- The built-in reference mass of a 220 g balance: 200 to 220 g. A motor sets it on the weighing hanger and lifts it off again.
- It lies level, left to right. Datum: its axis when raised, at the middle.
- Hanger: a 90° vee, 31 mm wide, centred, its point 14.2 mm below the axis. The part must sink 1.5 mm to rest in it.
- Lifter: two upright plates, 28 to 29.5 mm either side of the middle, each with a 90° vee whose point would be 7.1 mm below the axis. They drop about 1.4 mm further and may then touch nothing.
- Fixed plates stand just outside, 29.8 to 31.3 mm from the middle, with slots 16 mm wide.
- It must return to the same place every time.
- Side walls: 132 mm apart.
- Its mass may not change over years at 10 to 30 °C, and it should be hardly magnetic.
- 3,000 balances a year, each with one.

The mass must stay the same for years, so the part is solid metal without any coating that could wear. Stainless 316 resists corrosion and is hardly magnetic. It is turned, then polished so that dirt finds little hold.

The two vees set the diameters. Resting 1.5 mm lower, the axis is 12.7 mm above the point of the hanger's vee, which fits a bar of 12.7 x √2 = 18 mm. The lifter's vees fit necks of 7.1 x √2 = 10 mm.

Each neck is 2 mm wide between the feet of its flanks, for a 1.5 mm plate. Its flanks slope at 45° and lead the bar back to the middle if it has shifted. They also pass the fixed plates: there the bar is at most 13.1 mm across, in a 16 mm slot.

Length sets the mass. At 110 mm the volume is 25.7 cm³, and 25.7 x 7.98 = 205 g. The ends stay 11 mm from the walls. Both halves are alike, so the load is shared evenly.

The model, in build123d:

```python
"""Calibration weight. Its vee grooves centre it in the lifter and come clear when it is set down.

Drawn upright: its axis, level in the balance, is z here, and its middle is the origin.
"""

from build123d import *

WEIGHT_D = 18
NECK_D = 10
WEIGHT_HALF = 55
NECK = (27.75, 29.75)
Y = Plane.XZ


class via(tuple):
    """A point of an outline through which an arc passes."""


def outline(*points):
    """A face from corners (u, v), rounded corners (u, v, r) and via points."""
    edges, count = [], len(points)
    for k, p in enumerate(points):
        q, r = points[(k + 1) % count], points[(k + 2) % count]
        if not isinstance(p, via):
            edges.append(Edge.make_three_point_arc(p[:2], tuple(q), r[:2]) if isinstance(q, via) else Edge.make_line(p[:2], q[:2]))
    face = Face(Wire(edges))
    for u, v, r in (p for p in points if len(p) == 3):
        face = face.fillet_2d(r, [face.vertices().sort_by_distance((u, v, 0))[0]])
    return face if face.normal_at().Z > 0 else -face


def turned(*profile, mode=Mode.ADD):
    """A profile of (r, z) revolved about z."""
    revolve(Y * outline(*profile), Axis.Z, mode=mode)


r, n, (a, b), end = WEIGHT_D / 2, NECK_D / 2, NECK, WEIGHT_HALF
half = [(r, a - r + n), (n, a, 1), (n, b, 1), (r, b + r - n), (r, end - 1), (r - 1, end), (0, end)]
with BuildPart() as p:
    turned(*half, *((x, -z, *rest) for x, z, *rest in half[::-1]))

result = p.part
```
